Inside a micro servo, a potentiometer hangs above the control board. We want something between them, so that wires and tall parts on the board can't touch the potentiometer's underside.

That underside is a disc of 9 mm diameter; use its centre as the datum. Three legs, 0.2 mm thick and 0.4 mm wide, come out of it 3.2 mm to one side, at a pitch of 1.5 mm. They drop 0.7 mm, then bend outwards. The board's upper face is 4 mm below the disc, and its parts stand in that gap.

The part is fitted from below before the board goes in, and must stay put through vibration. There is no mechanical load. The yearly number is 200,000.

A soft, flat insulator is all this needs, so I cut it from self-adhesive foam strip with a steel-rule die. The adhesive holds it from the moment it is placed, and no other fixing takes up room.

It is a disc of 8.4 mm, 0.3 mm inside the potentiometer's edge all round, so a slightly crooked pad still stays within the body. One side is cut straight, 2.4 mm from the centre. That leaves 0.7 mm to the legs, which bend away from the pad. The straight side also shows the fitter which way round it goes.

At 1 mm thick the pad leaves 3 mm above the board for its parts.

The part in CadQuery (millimetres):

```python
"""Insulating pad. The origin is the disc's centre on the pad's lower face, 1 mm below the datum; the legs are on the -X side."""

import cadquery as cq

PAD_D, PAD_T, PAD_FLAT = 8.4, 1, 2.4

result = (
    cq.Workplane("XY")
    .circle(PAD_D / 2)
    .extrude(PAD_T)
    .cut(
        cq.Workplane("XY")
        .center(-PAD_FLAT - PAD_D / 2, 0)
        .rect(PAD_D, PAD_D)
        .extrude(PAD_T)
    )
)
```
